Design the lid of a linear axis's carriage. It shuts dust and swarf out of the channel where a steel sealing strip passes through. Datum: carriage centre, x along the travel, z from the top of the slider's side walls, in mm.
- Slider: 94 long, 77 wide over two side walls, 53 between them. M3 threads in the walls at x ±18.75, y ±32.5.
- Six pads, 16 x 12 with R1 corners, rise to z 3.5 at x 0 and ±37.5, y ±32.5. They carry the customer's tooling plate, which must touch nothing else.
- The strip may rise to an estimated 1 below the walls' top.
- On the side at y -38.5: a sensor flag, 15 wide and 1.5 thick, centred on x 0 with its top at z -3; and a 6 mm grease port at x -13, z -5.5, used with the tooling plate on.
- Plastic end covers start at x ±47.
- Sensors pass below z -13.5.
- 2,000 a year.

The pads carry the load, so this lid only has to close the channel. Its section is the same along its length: a flat top with two skirts. That suits a 6063-T6 extrusion with an open section, sawn, then milled to 93.6 mm long. This leaves 0.2 mm to each end cover.

The top is 2.5 mm thick. The pads stand 1 mm above it, so the tooling plate never rests on the lid. The thickness also sinks the heads of four countersunk M3 screws, which need 1.9 mm. The underside is flat and stays clear of the strip.

Six windows, 16.5 x 12.5 mm, leave 0.25 mm round each pad. The pads' inner faces are flush with the channel's walls, so there each gap is a slit straight down into the channel, and so is the 0.2 mm at each end. Left open, these slits would stop coarse swarf but let in dust and finer chips. So once the lid is screwed down, neutral-cure silicone sealant is pressed in from above, all round each pad and along both ends, and wiped off below the pads' tops. The acetic kind could corrode the metal. Silicone bonds poorly to some plastics, but at the ends it grips the lid, and the end covers don't move against it. Whoever takes the lid off must cut the sealant and renew it. The skirts are 1.25 mm thick, half the top, a step that the die's bearing lengths can even out. They hang 9.5 mm down the side walls with 0.25 mm of play and cover the joint against falling swarf.

One skirt has a notch 25.5 mm long and 7.5 mm high. It clears both flag and grease port, and its corners have a 3 mm cutter radius.

The part in build123d (millimetres):

```python
"""Top cover. The top of the slider's side walls, z 0 in the brief, is at z 73 here."""

from build123d import *

CLEAR = {3: 3.4, 4: 4.5, 5: 5.5}
SINK_D = 6.72  # countersink for ISO 10642 M3
SLIDER_L = 94
CARRIAGE_Y = 40
TABLE_Y = 38.5
TABLE_Z = 63.5
WALL_Z = 73
COVER_Z = 75.5
FACE_X = SLIDER_L / 2
COVER_X = FACE_X - 0.2
PAD_L, PAD_W, PAD_R, PAD_PITCH, PAD_Y, PAD_GAP = 16, 12, 1, 37.5, 32.5, 0.25
LOAD_HOLES = [(i * PAD_PITCH, s * PAD_Y) for i in (-1, 1) for s in (-1, 1)]
DOWEL_HOLES = [(0, s * PAD_Y) for s in (-1, 1)]
COVER_HOLES = [(x / 2, y) for x, y in LOAD_HOLES]
NOTCH_X, NOTCH_Z, NOTCH_R = (-16.5, 9), 71, 3


def mirrored(half):
    """A whole section from its +y half."""
    return half + [(-y, *rest) for y, *rest in reversed(half)]


def on_z(z, points, way=Rot()):
    return [Pos(x, y, z) * way for x, y in points]


def countersink(places, depth):
    with Locations(*places):
        CounterSinkHole(CLEAR[3] / 2, SINK_D / 2, depth, 90)


def top_cover_section():
    with BuildSketch() as section:
        Polygon(*mirrored([(CARRIAGE_Y - 0.6, COVER_Z), (CARRIAGE_Y, COVER_Z - 0.6), (CARRIAGE_Y, TABLE_Z),
                           (TABLE_Y + PAD_GAP, TABLE_Z), (TABLE_Y + PAD_GAP, WALL_Z)])[::-1], align=None)
    return section.sketch


with BuildPart() as cover:
    with BuildSketch(Plane.YZ):
        add(top_cover_section())
    extrude(amount=COVER_X, both=True)
    chamfer(cover.edges().filter_by(Axis.Y).group_by(Axis.Z)[-1], 0.5)
    with BuildSketch(Plane.XY.offset(WALL_Z)):  # windows for the pads: sealant fills the gaps here and at both ends
        with Locations(*LOAD_HOLES, *DOWEL_HOLES):
            RectangleRounded(PAD_L + 2 * PAD_GAP, PAD_W + 2 * PAD_GAP, PAD_R + PAD_GAP)
    extrude(amount=COVER_Z - WALL_Z, mode=Mode.SUBTRACT)
    with BuildSketch(Plane.XZ.offset(TABLE_Y)):  # clears the flag and the grease port
        with Locations((sum(NOTCH_X) / 2, TABLE_Z)):
            RectangleRounded(NOTCH_X[1] - NOTCH_X[0], 2 * (NOTCH_Z - TABLE_Z), NOTCH_R)
    extrude(amount=CARRIAGE_Y - TABLE_Y, mode=Mode.SUBTRACT)
    countersink(on_z(COVER_Z, COVER_HOLES), COVER_Z - WALL_Z)

result = cover.part
```
